A camera base has to screw onto any 1/4-20 UNC tripod. This part provides the thread, on the base's upright axis. Heights are from the top of the steel plate that holds it.

Requirements:
- The plate is 1.2 mm thick, with a hole 10.1 mm long and 8.7 mm wide, its corners rounded by 2.4 mm.
- A hollow post is screwed down onto the plate. Its bore is 11.5 mm, with a counterbore of 13.1 mm, 1.05 deep, at the plate.
- Six wires of 0.6 mm come down one side of that bore from a slip ring at +9.6 mm, and leave through a slot 3 mm high above the plate.
- A rubber pad under the plate has its face at -3.7 mm and an opening of 10.6 mm. The tripod's head should end up clamped on metal.
- It takes a hand-tightened screw, 12 N of weight and 0.24 N m of tipping moment.
- 20,000 a year.

The tripod screw pulls this part down and tries to turn it, so it needs a shoulder above the plate and a key in it. A 13 mm collar, 1 mm thick, rests on the plate and is shut in by the post's counterbore. Below it, a 10 mm shank with flats 8.6 mm apart fills the plate's hole and cannot turn. No separate fastener is needed.

The shank's face ends at -3.5 mm, 0.2 above the pad's. The pad gives that much, and then the tripod's head clamps on metal.

Above the collar the outside shrinks to 8.6 mm. That leaves 1.45 mm of the bore for the 0.6 mm wires, and the low collar leaves 2 mm of the slot's height. The top stops at +6.1, so the wires have 3.5 mm to bend under the slip ring. The thread runs through all 9.6 mm.

Free-cutting brass turns and taps quickly in one chucking; the flats are then milled.

The model, in CadQuery:

```python
"""Tripod nut. Its flats key it in the plate, and its collar is shut in between plate and post.

Here z = 0 lies 3.9 mm below the plate's top, from which the brief takes its heights.
"""

import cadquery as cq

PLATE_Z, PLATE_T = 2.7, 1.2
PLATE_TOP = PLATE_Z + PLATE_T
NUT_D, NUT_FLATS, NUT_COLLAR, NUT_Z = 10, 8.6, (13, 1), (0.4, 10)  # tripod thread 1/4-20 UNC
TRIPOD_D = 6.35


def spun(points):
    """Revolves (radius, height) points about z."""
    return cq.Workplane("XZ").polyline(points).close().revolve(360, (0, 0, 0), (0, 1, 0))


def mill_flats(body, across_flats, zs):
    middle, width = (across_flats / 2 + 10) / 2, 10 - across_flats / 2
    waste = (
        cq.Workplane("XY", origin=(0, 0, zs[0]))
        .pushPoints([(0, -middle), (0, middle)])
        .rect(20, width)
        .extrude(zs[1] - zs[0])
    )
    return body.cut(waste)


(low, top), r, thread, neck = NUT_Z, NUT_D / 2, TRIPOD_D / 2, NUT_FLATS / 2
collar, back = NUT_COLLAR[0] / 2, PLATE_TOP + NUT_COLLAR[1]
nut = spun([(thread, low), (r - 0.3, low), (r, low + 0.3), (r, PLATE_TOP), (collar, PLATE_TOP), (collar, back), (neck, back), (neck, top), (thread, top)])
nut = mill_flats(nut, NUT_FLATS, (low, PLATE_TOP))

result = nut
```
